Wanted: the right half of the loop in front of a toy pistol's grip, from the grip's foot up to the fore-end. Positions are x forward and y up in the pistol's frame, z out from the seam with the left half.

Both ends enter the body and hang on its hollow posts at (41.6, -100.6) and (116, -59.3), 85 mm apart, with 2.9 mm bores and faces at z 1.9. Two 2.3x6 mm screws join the halves from this side at (73.5, -125.6) and (116.3, -72). A cemented channel, 35.6 mm long and 12.6 mm wide inside, clasps both halves from the front, centred at (96.1, -102.7) and leaning 35° forward from upright.

The grip's front runs from (42, -112) to (71, -60); leave 28 mm for fingers. The pair of halves takes 50 N at mid-span, square to the line between the posts. 60,000 a year.

A hollow ABS moulding with 1.5 mm walls does this job. Each half is 6 mm deep, so the closed loop is 12 mm wide and fits the channel's 12.6 mm.

The front bar is about 7 mm across. The pull gives 50 x 85 / 4 = 1,060 N mm. Where the channel's recess thins the front wall, the two halves together have about 68 mm³ of section modulus, so the stress is near 16 MPa; ABS yields at around 40.

The recess is only 0.4 mm deep: it places the channel lengthwise and costs little strength. The channel also holds the seam shut midway between the screws.

At each end a lug 1.8 mm thick carries a pin of 2.5 x 4 mm that stands in the body's post, so no screw is needed there. The screw heads sink into wells with seats 2.2 mm from the seam. A thicker boss ties the lower well to the corner's walls.

CAD program (FreeCAD, mm):

```python
"""Right guard."""

import math
import FreeCAD as App
import Part
from FreeCAD import Vector

DRAFT = 3  # outer walls, and wherever steel shuts on steel
RIB_DRAFT = 0.75  # ribs, bosses and bores
GAP = 0.15  # between mouldings that lie in one another
BEYOND = 30  # past the highest face of any half
CLEAR, WELL, WELL_BOSS, BOSS, SEAT, SPIGOT = 2.7, 4.8, 7.2, 4.8, 2.2, 0.8
GUARD_SCREWS_AT = ((116.3, -72), (73.5, -125.6))
GUARD_EARS = ((41.6, -100.6), (116, -59.3))
EAR_D, EAR_THICK, EAR_PIN_D, EAR_PIN_LONG = 5.4, 1.8, 2.5, 4
GUARD = ((29.2, -102.7, 0, 1), (33.4, -110, 4, 1), (45.7, -115.3, 2, 1), (50.3, -120.7, 2, 1), (75.4, -132.4, 5, 1),
         (107.6, -86.3, 4, 1), (136.8, -67.7, 0, 0), (119.8, -67.7, 0, 0), (104.2, -54, 0, 1),
         (108.7, -72.4, 5, 1), (73.8, -122, 3, 1.6), (55.6, -113.2, 2, 1.6), (49.6, -106.8, 4, 1.6), (43.6, -102.8, 0, 0), (38, -104.2, 0, 0))
GUARD_HIGH, GUARD_WALL = 6, 1.5
GUARD_DIMPLE = (80.3, -118)
SLEEVE_AT, SLEEVE_LEAN = (96.1, -102.7), 35
SLEEVE_LONG = 35.6
SLEEVE_SUNK = 0.4


def lean(height, angle=DRAFT):
    return height * math.tan(math.radians(angle))


def frame(x0, y0, x1, y1):
    return (x0, y0, 0), (x1, y0, 0), (x1, y1, 0), (x0, y1, 0)


def contour(corners, inset=0.0, z=0.0):
    """A wire through corners (x, y, radius), each edge moved in by its inset."""
    insets = inset if isinstance(inset, list) else [inset] * len(corners)
    sides = []
    for a, b, moved in zip(corners, (*corners[1:], corners[0]), insets):
        way = Vector(b[0] - a[0], b[1] - a[1], 0).normalize()
        sides.append((Vector(a[0], a[1], z) + Vector(-way.y, way.x, 0) * moved, way))
    bends = []
    for k, corner in enumerate(corners):
        (p, u), (q, v) = sides[k - 1], sides[k]
        tip = p + u * ((q - p).cross(v).z / u.cross(v).z)
        turn = math.atan2(u.cross(v).z, u.dot(v))
        radius, loss = corner[2], math.copysign(1, turn) * (insets[k - 1] + insets[k]) / 2
        if not radius:
            bends.append((tip,))
            continue
        radius = max(radius - loss, 0.3)
        reach = radius * math.tan(abs(turn) / 2)
        bends.append((tip - u * reach, tip + (v - u).normalize() * (radius / math.cos(turn / 2) - radius), tip + v * reach))
    edges = []
    for here, after in zip(bends, bends[1:] + bends[:1]):
        if len(here) == 3:
            edges.append(Part.Arc(*here).toShape())
        edges.append(Part.LineSegment(here[-1], after[0]).toShape())
    return Part.Wire(edges)


def prism(corners, z0, z1, draft=DRAFT, inset=0.0):
    """An outline drawn up from z0 to z1. It narrows by the draft; a negative draft widens it."""
    return Part.makeLoft([contour(corners, inset, z0), contour(corners, inset + lean(z1 - z0, draft), z1)], True, True)


def bevelled(corners, height, bevel, inset=0.0):
    """A drafted form on the seam whose top edges are bevelled, each by its own width."""
    top = height - inset
    knee = top - bevel
    return Part.makeLoft([contour(corners, inset), contour(corners, inset + lean(knee), knee),
                          contour(corners, [inset + lean(top) + corner[3] for corner in corners], top)], True, True)


def peg(at, diameter, z0, z1, draft=0.0):
    """A round along z with this diameter at z0. It narrows by the draft; a negative draft widens it."""
    base = Vector(*at, z0)
    if draft:
        return Part.makeCone(diameter / 2, diameter / 2 - lean(z1 - z0, draft), z1 - z0, base)
    return Part.makeCylinder(diameter / 2, z1 - z0, base)


def turned(*points):
    """A profile of (radius, z) points turned about z."""
    outline = Part.makePolygon([Vector(r, 0, z) for r, z in (*points, points[0])])
    return Part.Face(outline).revolve(Vector(0, 0, 0), Vector(0, 0, 1), 360)


def guard_form(inset=0.0):
    return bevelled(GUARD, GUARD_HIGH, 1, inset)


def dimple(at, z):
    """A mock rivet."""
    return turned((0.6, 0.2), (0.6, -0.1), (0.8, -0.4), (1.1, -0.4), (1.4, 0.2)).translated(Vector(*at, z))


def screw_well(at, z0=SEAT):
    return peg(at, WELL, z0, BEYOND, -0.5)


def screw_boss(at):
    """A boss round the well, with a seat for the spigot."""
    return peg(at, WELL_BOSS, 0, BEYOND, -0.5)


def finish_screw_bosses(part, places):
    """Sockets and wells."""
    for at in places:
        for tool in (screw_well(at), peg(at, CLEAR, 0, SEAT), peg(at, BOSS, 0, SPIGOT)):
            part = part.cut(tool)
    return part


def within(features, room):
    """Bosses and ribs, cut off where they meet the middle of the wall."""
    return [solid for feature in features for solid in feature.common(room).Solids]


def ears(places, toward):
    """Lugs whose pins stand in the hollow posts of the pistol's body."""
    lugs = []
    for at, angle in zip(places, toward):
        lug = prism(((-EAR_D / 2, -EAR_D / 2, EAR_D / 2 - 0.1), (4.6, -EAR_D / 2, 0), (4.6, EAR_D / 2, 0),
                     (-EAR_D / 2, EAR_D / 2, EAR_D / 2 - 0.1)), 0, EAR_THICK, DRAFT)
        radius, tip = EAR_PIN_D / 2, EAR_THICK + EAR_PIN_LONG
        pin = turned((0, EAR_THICK), (radius, EAR_THICK), (radius - 0.05, tip - 0.4), (radius - 0.4, tip), (0, tip))
        place = App.Placement(Vector(*at, 0), App.Rotation(Vector(0, 0, 1), angle))
        lugs.append(lug.fuse(pin).transformed(place.toMatrix()))
    return lugs


half = guard_form().multiFuse(ears(GUARD_EARS, (-100, -131))).removeSplitter()
half = half.cut(guard_form(GUARD_WALL))
x, y = GUARD_SCREWS_AT[1]
corner = peg((x + 0.3, y - 0.9), WELL_BOSS + 0.4, 0, BEYOND, -RIB_DRAFT)  # joins the lower boss to the walls
bosses = [screw_boss(at) for at in GUARD_SCREWS_AT]
half = half.multiFuse(within(bosses + [corner], guard_form(GUARD_WALL / 2))).removeSplitter()
half = finish_screw_bosses(half, GUARD_SCREWS_AT)
recess = prism(frame(-SLEEVE_SUNK, -SLEEVE_LONG / 2 - GAP, 3, SLEEVE_LONG / 2 + GAP), 0, GUARD_HIGH, -0.6)
sleeve_place = App.Placement(Vector(*SLEEVE_AT, 0), App.Rotation(Vector(0, 0, 1), -SLEEVE_LEAN))
half = half.cut(recess.transformed(sleeve_place.toMatrix()))
half = half.cut(dimple(GUARD_DIMPLE, GUARD_HIGH))

result = half.removeSplitter()
Part.show(result)
```
